This gear passes the swivel motor's torque to the hollow input of a robot's main reducer. Take the input's end face as datum, heights upward.

- Input: face 192 mm across, spigot 128 mm and 5 high, eight M8 threads 17 deep on a 168 mm circle.
- Idler: 35 teeth, module 4, 20°, axis 210 mm away, teeth from 15 to 47 mm high. Our gear turns at half its speed.
- A ball bearing, 120 × 150 × 16, steadies the gear; its lower face is at 60 mm.
- A fixed cable tube, 101.6 mm across, runs up the middle.
- The housing round the teeth is 300 mm in bore.

Peak torque is 402 N m, top speed about 750 rpm, with frequent reversals, in grease. We build 200 a year.

Half the idler's speed at 210 mm centres means 70 teeth of module 4, 288 mm over the tips, which leaves 6 mm to the housing. The peak tooth force is 402 / 0.14 = 2.9 kN on a 32 mm face.

Reversing teeth need a hard skin on a tough core, so the gear is 16MnCr5: turned, hobbed, case-hardened, then ground.

A 15 mm hub lifts the teeth from the input's face to the idler's level. A 128 mm recess, 6 deep, centres the gear on the spigot without touching its end. Eight M8 screws clamp it. At 15 kN each and a friction of 0.1 they hold 8 × 15 × 0.1 × 84 = 1,008 N m. Their heads sink 10 mm into the face, clear of the housing.

Above the teeth a 128 mm collar ends in the shoulder for the bearing, with a 120 mm journal over it. The 104 mm bore clears the cable tube by 1.2 mm all round.

CAD program (CadQuery, mm):

```python
"""Centre gear. Its z = 0 is the lower face of the teeth, 15 above the input's end face.

SLEEVE_TOP, SWIVEL_MESH and CENTRE_BEARING_Z are heights over the underside of the robot's base; the input's end face is at 370 there.
"""

import math
import cadquery as cq

BEARING_FIT = 0.006  # on the radius of a journal or seat, k5 and M6, and of a shaft in a hub that carries a bearing
CLEARANCE = {3: 3.4, 4: 4.5, 5: 5.5, 6: 6.6, 8: 9, 10: 11, 12: 13.5, 16: 17.5, 20: 22}


def sin(degrees):
    return math.sin(math.radians(degrees))


def cos(degrees):
    return math.cos(math.radians(degrees))


def broken(profile, by=0.5):
    """A lathe outline, drawn anticlockwise, with a chamfer on each outside corner."""
    points = []
    for before, here, after in zip([profile[-1], *profile], profile, [*profile[1:], profile[0]]):
        corner = cq.Vector(*here)
        into, out = corner - cq.Vector(*before), cq.Vector(*after) - corner
        if into.normalized().cross(out.normalized()).z > 0.9:
            size = min(by, into.Length / 3, out.Length / 3)
            for point in (corner - into.normalized() * size, corner + out.normalized() * size):
                points.append((round(point.x, 3), round(point.y, 3)))
        else:
            points.append(here)
    return points


def backlash(module):
    return 0.04 * module


def tip_radius(module, teeth):
    return module * (teeth / 2 + 1)


def flank(module, teeth):
    """(radius, angle from the middle of the gap) up one flank as a 20 degree hob leaves it: the root's trochoid, then the involute."""
    m, pitch_r = module, module * teeth / 2
    base_r, half_gap, slope = pitch_r * cos(20), math.pi * m / 4 + backlash(m) / 2, sin(20) / cos(20)
    nose, points = m / 4, []
    nose_x = half_gap - m * slope - nose / cos(20)
    for lean in (0, 30, 50, 62, 70):
        across, up = (m / cos(lean) + nose) * sin(lean), pitch_r - m - nose * cos(lean)
        points.append((math.hypot(across, up), math.atan2(across, up) + (nose_x - m * sin(lean) / cos(lean)) / pitch_r))
    start = points[-1][0]
    for k in range(1, 6):
        radius = start + (tip_radius(module, teeth) + 0.3 - start) * k / 5
        pressure = math.acos(base_r / radius)
        points.append((radius, half_gap / pitch_r + math.tan(pressure) - pressure - slope + math.radians(20)))
    return points


def tooth_gaps(module, teeth, low, high):
    """What the hob takes out; the first gap lies on +x."""
    side = [(r * math.cos(a), r * math.sin(a)) for r, a in flank(module, teeth)]
    x, y = side[-1]
    gap = (
        cq.Workplane("XY", origin=(0, 0, low - 0.5))
        .spline(side)
        .lineTo(x + 1, y)
        .lineTo(x + 1, -y)
        .lineTo(x, -y)
        .spline([(px, -py) for px, py in reversed(side)])
        .close()
        .extrude(high - low + 1)
        .val()
    )
    return cq.Compound.makeCompound(
        [gap.rotate(cq.Vector(0, 0, 0), cq.Vector(0, 0, 1), 360 * k / teeth) for k in range(teeth)]
    )


SLEEVE_BORE, SLEEVE_R, SLEEVE_TOP, SLEEVE_BOLTS = 52, 64, 370, 84
SWIVEL_MESH, SWIVEL_FACE = 385, 32
CENTRE_MODULE, CENTRE_TEETH = 4, 70
CENTRE_TIP_R = tip_radius(CENTRE_MODULE, CENTRE_TEETH)
CENTRE_BEARING_BORE = 120  # ball bearing 6824
CENTRE_BEARING_Z = 430
CENTRE_HUB, CENTRE_SEAT = SLEEVE_TOP - SWIVEL_MESH, CENTRE_BEARING_Z - SWIVEL_MESH
CENTRE_GEAR_BLANK = broken([
    (SLEEVE_R, CENTRE_HUB),
    (96, CENTRE_HUB),
    (96, 0),
    (CENTRE_TIP_R, 0),
    (CENTRE_TIP_R, SWIVEL_FACE),
    (64, SWIVEL_FACE),
    (64, CENTRE_SEAT),
    (CENTRE_BEARING_BORE / 2 + BEARING_FIT, CENTRE_SEAT),
    (CENTRE_BEARING_BORE / 2 + BEARING_FIT, CENTRE_SEAT + 16),
    (SLEEVE_BORE, CENTRE_SEAT + 16),
    (SLEEVE_BORE, CENTRE_HUB + 6),
    (SLEEVE_R, CENTRE_HUB + 6),
])


def make_centre_gear():
    blank = cq.Workplane("XZ").polyline(CENTRE_GEAR_BLANK).close().revolve(360, (0, 0, 0), (0, 1, 0))
    # Screws, their heads seated at z = 22
    drilled = (
        blank.copyWorkplane(cq.Workplane("XY", origin=(0, 0, 22 + 11)))
        .polarArray(SLEEVE_BOLTS, 0, 360, 8)
        .cboreHole(CLEARANCE[8], 15, 11, 11 + 38)
    )
    return drilled.cut(tooth_gaps(CENTRE_MODULE, CENTRE_TEETH, 0, SWIVEL_FACE))


result = make_centre_gear()
```
